Our load platforms rest on a 24 mm pin on each side of the carrier's bow, and latch just ahead of it. Design the piece that the latch engages.

Take the pin's axis at the bow wall's outer face as datum. The pin stands 35 out from the wall and has a weld all round its root. The latch needs an upright opening 12 long and 20 high, centred 33 ahead of the axis. The platform's arm hangs on the pin's outer end and needs at least 15 mm of it.

The deck's surface is 20 above the axis and falls at 9.5 degrees from 28 ahead; don't stand more than a few millimetres above it. On a 40 degree ramp the 1,500 kg load pushes with 9.5 kN, and one latch may take it all. Outdoors, muddy, 240 a year.

A single thick plate welded flat on the wall can hold the latch's opening without any bracket. I choose 15 mm S355, laser-cut, which leaves 20 mm of pin for the platform's arm.

The rear edge is hollowed to a radius of 15 round the pin's axis. That leaves 3 mm for the pin's weld. Between this hollow and the opening stands a bridge 12 mm wide. Loaded with 9.5 kN over the opening's 20 mm height, it bends to 9,500 x 20 / 12 / (15 x 12² / 6) = 44 MPa.

The top edge drops from 20 to 12 above the axis, and so follows the deck. Below, the plate reaches down to 42, which gives a long seam on the wall. Outer corners are rounded so that straps and hands don't catch.

The part in CadQuery (millimetres):

```python
"""Platform catch. The origin is on the pin's axis in the plate's middle plane, 7.5 out from the wall's face; x points ahead, z up."""

import cadquery as cq

PIN_D = 24
CATCH_T = 15

# corners (x, z, radius)
outline = [(5, 20, 3), (30, 20, 20), (80, 12, 6), (80, -20, 30), (66, -42, 10), (28, -42, 10), (5, -22, 3)]

plane = cq.Plane.named("XZ", origin=(0, CATCH_T / 2, 0))

catch = cq.Workplane(plane).polyline([(x, z) for x, z, _ in outline]).close().extrude(CATCH_T)
for x, z, radius in outline:
    catch = catch.edges(cq.selectors.NearestToPointSelector((x, 0, z))).fillet(radius)

pin_seat = cq.Workplane(plane).circle(PIN_D / 2 + 3).extrude(CATCH_T)
window = cq.Workplane(plane).center(33, 0).rect(12, 20).extrude(CATCH_T).edges("|Y").fillet(2)

result = catch.cut(pin_seat).cut(window)
```
